We need the insulator for a 5 kV DC vacuum feedthrough, 2,000 a year. It is brazed into the vacuum seal and baked at 450 °C. Stations are in mm from the weld rim.

- A live metal cup, bore 6.7, covers the vacuum end. Its ledge is at 1.0 and its close bore ends at 2.3.
- An earthed thin tube, bore 6.7 and outside 7.4, starts at 12.5 and carries the insulator on its end. Its bore widens from 15.0.
- The surrounding earthed bore is 11.1.
- On the air side, a nose 4.65 across must end at 30.4. A plug's insulator slides over it.
- A live pin, 2.4 across, runs through to 20.8. A 2.1 spring contact continues to 30.3; its two fingers open 0.12 each. Centre the pin within 0.1 and stop the fingers from being forced far open. Both enter from the nose end.

Keep 8 mm of surface between live and earth on each side.

Alumina bears the bake and can be metallised for brazing. The blank is pressed isostatically, turned green, fired, then ground outside so that the 6.6 mm tube fits both 6.7 mm bores with room for metallising and filler.

A collar, 8.2 mm across and 2 mm long, rests on the earthed tube at 12.5. It also lengthens the vacuum-side path from 10.2 mm to about 11 mm. The nose is 10.4 mm long, which, with its end face and the shoulder at 20.0, gives about 12 mm on the air side.

The bore is 3 mm over its first 15.5 mm, and narrows to 2.55 mm from 17.5 onward. Only there is it close: 0.075 mm round the pin and 0.225 mm round the contact, which lets the fingers work and then stops them.

Air round the pin would break down at 5 kV, so the bore is metallised at the pin's potential to 1 mm short of the nose's end. So would the air outside the ceramic where the earthed tube widens, so the outside is metallised at earth from the collar at 12.5 to the shoulder at 20.0. Edges and outside roots get 0.2 mm chamfers and radii against chipping and cracks.

CAD program (build123d, mm):

```python
"""Insulator. An alumina tube; its collar rests on the transition sleeve, its nose shrouds the socket."""

from build123d import *

BRAZE_PLAY = 0.1  # on diameter, filled by metallising and silver-copper
SHELL_L = 33.8
NOSE_D, NOSE_L, NOSE_RECESS = 4.65, 10.4, 3.4
LEDGE_AT = 1
LAND_BORE = 6.7  # takes the ceramic, in cap and transition sleeve
TUBE_D, TUBE_BORE = LAND_BORE - BRAZE_PLAY, 3
COLLAR_D, COLLAR_AT, COLLAR_L = 8.2, 10.5, 2
GUIDE_BORE, GUIDE_AT, GUIDE_LEAD = 2.55, 17.5, 1  # centres the pin's end and stops the fingers
CERAMIC_EDGE = 0.2  # chamfers and root radii
NOSE_END = SHELL_L - NOSE_RECESS
NOSE_AT = NOSE_END - NOSE_L
TRANSITION_AT = COLLAR_AT + COLLAR_L


def half_section(*corners):
    """Outline of a round piece from (diameter, z) corners."""
    return [(d / 2, z) for d, z in corners]


with BuildPart() as insulator:
    with BuildSketch(Plane.XZ) as section:
        Polygon(*half_section(
            (TUBE_BORE, LEDGE_AT), (TUBE_D, LEDGE_AT), (TUBE_D, COLLAR_AT), (COLLAR_D, COLLAR_AT),
            (COLLAR_D, TRANSITION_AT), (TUBE_D, TRANSITION_AT), (TUBE_D, NOSE_AT),
            (NOSE_D, NOSE_AT), (NOSE_D, NOSE_END), (GUIDE_BORE, NOSE_END), (GUIDE_BORE, GUIDE_AT),
            (TUBE_BORE, GUIDE_AT - GUIDE_LEAD)), align=None)
        guide, bore, nose, tube, collar = (row.sort_by(Axis.Y) for row in section.vertices().group_by(Axis.X))
        chamfer([guide[-1], bore[0], nose[-1], tube[0], tube[-1], *collar], CERAMIC_EDGE)
        fillet([section.vertices().sort_by_distance(root)[0] for root in (nose[0], *tube[1:3])], CERAMIC_EDGE)
    revolve(axis=Axis.Z)

result = insulator.part
```
